Two joints in a servo motor's casing must keep out spray and coolant mist, at up to about 100 °C. Each has a recess 1.2 mm deep in one casting, closed by the flat face of the next. From the shaft axis, the recess's outer edge runs through (76, 28), (65, 28), (65, 43) and (50.4, 50.4), with corner radii of 1.5, 5, 1.5 and 8 mm; this is mirrored and repeated every 90°, and passes inside the screws. Along most of each flat the recess has no floor closer than 72.5 mm to the axis, as the casting is open there. It is open too within 4.8 mm of (57.5, 38) and of the seven like points. In one of the joints the closing face has pockets for four screw heads, open to the outside: the first takes away all that lies beyond both x = 63.5 and y = 26.5, with a corner radius of 6.5 mm, and the others follow every 90°. On the inner side stands a centring pilot of 137 mm. The castings must meet metal to metal, and the seal must stay in place while a cover is handled. The motor maker needs 20,000 a year.

Rubber hardly changes its volume, so a seal that fills its recess would hold the castings apart. The sheet is 1.5 mm thick in 1.2 mm of room, a squeeze of a fifth, and needs somewhere to spread.

I therefore keep the outer edge 0.4 mm inside the recess and make the bore 139 mm, 1 mm clear of the pilot all round. Beside the screws the rubber is then about 2.5 mm wide in 3.8 mm, and fills 2.5 × 1.5 / (3.8 × 1.2), or about 80 %. In the valleys it is narrowest, about 1.75 mm. On the flats and in the corners at (65, 43) it is wider, but there it can spread into the casting's openings.

At the four pockets the rubber's outer 1.1 mm has nothing to press on. The band that is pressed on both sides is narrowest between a pocket and the opening beside it: 63.5 - (57.5 + 4.8), or about 1.2 mm. It is unbroken, and will do against spray and mist, but it is the seal's weakest place, and neither pocket nor opening may grow.

FKM stands the heat and the coolant. The outline has no features through its thickness, so a steel-rule die cuts it from self-adhesive sheet, and the adhesive holds it in its recess when the joint is open.

CAD program (CadQuery, mm):

```python
"""Gasket."""

from math import cos, radians, sin, sqrt
import cadquery as cq

HALF = 77.5
LOBE_HALF = 38.3
VALLEY = 51.5
VALLEY_R = 8
PILOT_D = 137
GASKET_T = 1.5
GASKET_BORE = PILOT_D + 2
GASKET_RIM, GASKET_PLAY, GASKET_NOTCH = 1.5, 0.4, (65, 28)


def turned(point, angle):
    """A point turned about the origin."""
    a = radians(angle)
    return (point[0] * cos(a) - point[1] * sin(a), point[0] * sin(a) + point[1] * cos(a))


def rounded_plate(corners, thickness):
    plate = cq.Workplane("XY").polyline([c[:2] for c in corners]).close().extrude(thickness)
    for x, y, r in corners:
        plate = plate.edges(cq.selectors.NearestToPointSelector((x, y, thickness / 2))).fillet(r)
    return plate


def gasket_corners(play):
    """The outline inside a casting's rim, notched round the screws, as (x, y, radius)."""
    inset, slope = GASKET_RIM + play, (VALLEY - LOBE_HALF) / (HALF - VALLEY)
    x, y, drop = GASKET_NOTCH[0] - play, GASKET_NOTCH[1] - play, inset * sqrt(1 + slope**2)
    half = [(HALF - inset, y, 1.5), (x, y, 5 + play), (x, LOBE_HALF + slope * (HALF - x) - drop, 1.5)]
    valley = VALLEY - drop / (1 + slope)
    lobe = [*[(u, -v, r) for u, v, r in reversed(half)], *half, (valley, valley, VALLEY_R)]
    return [(*turned((u, v), 90 * k), r) for k in range(4) for u, v, r in lobe]


result = (
    rounded_plate(gasket_corners(GASKET_PLAY), GASKET_T)
    .faces(">Z")
    .workplane(origin=(0, 0, 0))
    .hole(GASKET_BORE)
)
```
